One body panel must serve three places on a toy motorbike: tank, flank and tail. 300,000 a year, two thirds turquoise and one third white.

Measure x along the panel from its front end, y across from its straight side, z up from its mounting face. Pins (4.8 mm, collar 6 mm) come from neighbours, not all in every place:
- into the front end, along x: at y 4, z 12 and at y 4, z 4;
- into the straight side, along y: at x 20 and x 36, z 12;
- into the mounting face, along z: at x 12, y 20.

A pin has two ridges, on opposite sides, 5.25 mm across; they open out 7.05 mm from the neighbour's plane.

Room: 24 mm in y, under the handlebar's plate; in z 16 mm up to y 8, where another panel lies, and 25 mm beyond, where a track passes. On the flank a second panel stands up into this one's hollow, from x 8 back, to y 12.5 and z 8; the pin at y 4, z 4 is a long one and runs on into it. Its ridges open out only in there, 8 mm further on; at 7.05 mm it has just a low bump, 5 mm across. The rear is free and should taper like bodywork.

Children pull it off and may lift the machine by it, with 9 N on two pins.

Pins arrive from three directions, yet the panel should look like thin bodywork. So it is an arched ABS skin, 1.4 mm thick and curved to a radius of 28.5 mm, with solid plastic only where pins go: a beam along the straight side, a rib at the front end, and a boss at the bottom of a round recess.

The beam has four holes at 8 mm pitch, which include both that are needed, and the rib has a third for other builds. Beam, rib and boss all end 7.1 mm from their mating planes, just where a pin's ridge opens out, so it can snap in behind them. At z 12 the pin must be turned with its ridges along the skin: toward the skin a ridge needs 2.63 mm above the pin's axis and finds at most 2.45 mm, so only the lower one snaps in.

The panel is 15.9 mm high and 23.8 mm wide, inside the room given, and tapers over about 55 mm. The beam starts at z 8.1, just above the panel in the hollow. A pocket in the rib leaves a 1.4 mm wall behind it, but beside the pin holes the rib stays up to 4.4 mm thick, three times the skin, and between its holes the beam is up to 4 mm thick where it meets the skin. Sink marks can show at both. In the mould the recessed hole lies along the pull, and slides form the others.

CAD program (CadQuery, mm):

```python
"""Long panel A. x, y and z start at the neighbours' planes; the panel's own faces stand 0.1 mm inside them."""

import math
import cadquery as cq

PITCH = 8
BEAM_T = 7.8
HOLE_D, HOLE_TAPER, SEAT_D, SEAT_DEPTH = 4.9, 0.03, 6.2, 0.8
FACE_GAP = (PITCH - BEAM_T) / 2
SOCKET_L = PITCH - FACE_GAP - SEAT_DEPTH  # a pin's ridge snaps in behind this depth
DRAFT = 1
FINE_DRAFT = 0.6
SKIN = 1.4
CROWN_Y, CROWN_R, PANEL_W, PANEL_H, SKIN_W = 2, 28.5, 23.8, 15.9, 22.4
LONG_OUTLINE = [(20, SKIN_W), (47.5, 17), (55.5, 4), (53, 0.1)]
CURVED_L = 7 * PITCH
RECESS_X, RECESS_Y, RECESS_D = 12, 20, 7.6


def downward(x, y, z):
    """A workplane centred on the point and facing -Z."""
    return cq.Workplane(cq.Plane(origin=(x, y, z), xDir=(1, 0, 0), normal=(0, 0, -1)))


def drafted(x0, x1, y0, y1, z0, angle=FINE_DRAFT):
    """A block with the given outline at z0, narrowing toward z = 0."""
    return downward((x0 + x1) / 2, (y0 + y1) / 2, z0).rect(x1 - x0, y1 - y0).extrude(z0, taper=angle)


def pin_socket(taper=0):
    """Kit pin hole from a grid face at z = 0 along +Z, for a boss that ends where the ridge snaps in."""
    land, mouth = FACE_GAP + SEAT_DEPTH, (HOLE_D + taper) / 2
    waist = [((HOLE_D - taper) / 2, PITCH / 2)] if taper else []
    points = [(0, -0.2), (SEAT_D / 2, -0.2), (SEAT_D / 2 - taper, land), (mouth, land), *waist, (mouth, PITCH), (0, PITCH)]
    return cq.Workplane("XZ").polyline(points).close().revolve(360, (0, 0, 0), (0, 1, 0))


END_HOLES = [(PITCH / 2, 1.5 * PITCH), (PITCH / 2, PITCH / 2), (RECESS_Y, PITCH / 2)]


def crown(x0, x1, width, inset=0):
    """All that lies under the panels' arched skin, from x0 to x1."""

    def top(y):
        return PANEL_H - CROWN_R + math.sqrt((CROWN_R - inset) ** 2 - (y - CROWN_Y) ** 2)

    return (
        cq.Workplane("YZ", origin=(x0, 0, 0))
        .moveTo(FACE_GAP, FACE_GAP)
        .lineTo(width, FACE_GAP)
        .lineTo(width, top(width))
        .threePointArc((width / 2, top(width / 2)), (FACE_GAP, top(FACE_GAP)))
        .close()
        .extrude(x1 - x0)
    )


def end_pocket():
    y0, y1, z0, z1 = PITCH + 0.2, RECESS_Y - 4.2, 1.3, 3 * PITCH
    depth = SOCKET_L - SKIN
    arch = (
        cq.Workplane("YZ")
        .moveTo(CROWN_Y, PANEL_H - CROWN_R)
        .circle(CROWN_R - SKIN)
        .extrude(depth, taper=FINE_DRAFT)
    )
    return (
        cq.Workplane("YZ")
        .moveTo((y0 + y1) / 2, (z0 + z1) / 2)
        .rect(y1 - y0, z1 - z0)
        .extrude(depth, taper=FINE_DRAFT)
        .intersect(arch)
    )


def panel_end():
    """The end rib of a panel, with its pocket; panel() cuts the three lengthwise pin holes round it."""
    return (
        crown(FACE_GAP, PITCH, PANEL_W)
        .edges("|X and <Z")
        .fillet(3.5)
        .intersect(drafted(-PITCH, SOCKET_L + 0.05, 0.05, PANEL_W + 2, PANEL_H + 1, 0.5))
        .cut(end_pocket())
    )


def panel(outline, side_holes):
    """An arched skin cut to its outline, over a side beam, an end rib and a recessed pin hole."""
    beam_z = 1.5 * PITCH
    beam_x0, beam_z0 = side_holes[0] - BEAM_T / 2, beam_z - BEAM_T / 2
    beam_l = side_holes[-1] - side_holes[0] + BEAM_T
    boss = (
        downward(RECESS_X, RECESS_Y, PANEL_H)
        .circle((RECESS_D + 2.2) / 2)
        .extrude(PANEL_H - SOCKET_L + 1.1, taper=DRAFT)
    )
    under = (
        cq.Workplane("XY", origin=(beam_x0, 0, beam_z0))
        .box(beam_l, PITCH, 3 * PITCH - beam_z0, centered=False)
        .edges("|Y and <Z")
        .fillet(BEAM_T / 2)
        .intersect(drafted(0, CURVED_L, 0.05, SOCKET_L + 0.1, PANEL_H + 1))
        .union(boss)
        .intersect(crown(0, CURVED_L, SKIN_W - 0.2, SKIN / 2))
    )

    part = (
        cq.Workplane("XY")
        .polyline([(FACE_GAP, FACE_GAP), *reversed(outline), (FACE_GAP, SKIN_W)])
        .close()
        .extrude(PANEL_H + 1)
        .edges("|Z")
        .filter(lambda e: e.Center().x > 3 * PITCH)
        .fillet(2.5)
        .intersect(crown(0, CURVED_L, PANEL_W))
        .cut(crown(0, CURVED_L, PANEL_W + SKIN, SKIN))
        .union(under)
        .union(panel_end())
    )

    socket_boss = (
        downward(RECESS_X, RECESS_Y, SOCKET_L)
        .circle((PITCH - FACE_GAP) / 2)
        .extrude(SOCKET_L - FACE_GAP, taper=0.8)
    )
    recess = (
        downward(RECESS_X, RECESS_Y, PANEL_H)
        .circle(RECESS_D / 2)
        .extrude(PANEL_H - SOCKET_L, taper=DRAFT)
    )
    part = part.union(socket_boss).cut(recess).cut(pin_socket(HOLE_TAPER).translate((RECESS_X, RECESS_Y, 0)))

    side_socket = pin_socket().rotate((0, 0, 0), (1, 0, 0), -90)
    for x in side_holes:
        part = part.cut(side_socket.translate((x, 0, beam_z)))
    end_socket = pin_socket().rotate((0, 0, 0), (0, 1, 0), 90)
    for y, z in END_HOLES:
        part = part.cut(end_socket.translate((0, y, z)))
    return part


def side_holes(count):
    return [RECESS_X + k * PITCH for k in range(count)]


result = panel(LONG_OUTLINE, side_holes(4))
```
